Every contact in our three-pole isolator needs a small carrier that joins a silver-nickel facing to brass strip. There are twelve in a switch, 600,000 a year, and one piece must suit both the fixed terminals and the moving bridges.

Measure from the strip's contact side. The strip is 1.5 mm thick with a 2.3 mm hole. The facing is a disc 5 mm across and 0.5 mm thick, welded on before the carrier is fixed. Its crown must stand 1.2 mm off the strip, because two facing strips are 5.9 mm apart when open and the gap must be 3.5 mm. Behind a fixed terminal there is a recess 4.4 mm wide and 0.8 mm deep.

It carries 20 A and the heat of the arc. The contacts close with 2.3 N each, thousands of times, and must not work loose.

A solid copper rivet carries the current and the arc's heat straight from the facing into the strip. Copper is also soft enough to head and then stake without cracking the brass.

The head is 5 mm across, to back the whole facing, and 0.7 mm high, which with the 0.5 mm facing gives the 1.2 mm asked for. It takes 13.7 mm³ of metal, or 3.3 mm of 2.3 mm wire. That is about 1.4 wire diameters, little enough to head in one blow.

The shank fills the 2.3 mm hole. Even if all 20 A pass through its 4.2 mm², the 1.5 mm length loses only about 2.5 mW.

Staking spreads the tail to 3.5 mm across and 0.6 mm high. It grips 0.6 mm of strip all round the hole, and clears the recess behind a fixed terminal in width and depth.

The part in CadQuery (millimetres):

```python
"""Contact rivet."""

import cadquery as cq

STRIP = 1.5
RIVET_D = 5
RIVET_H = 1.2
FACING_T = 0.5
RIVET_HOLE = 2.3
TAIL_D = 3.5
TAIL_H = 0.6

result = (
    cq.Workplane("XY")
    .circle(RIVET_D / 2)
    .extrude(RIVET_H - FACING_T)
    .union(cq.Workplane("XY").circle(RIVET_HOLE / 2).extrude(-STRIP))
    .union(cq.Workplane("XY").workplane(offset=-STRIP).circle(TAIL_D / 2).extrude(-TAIL_H))
)
```
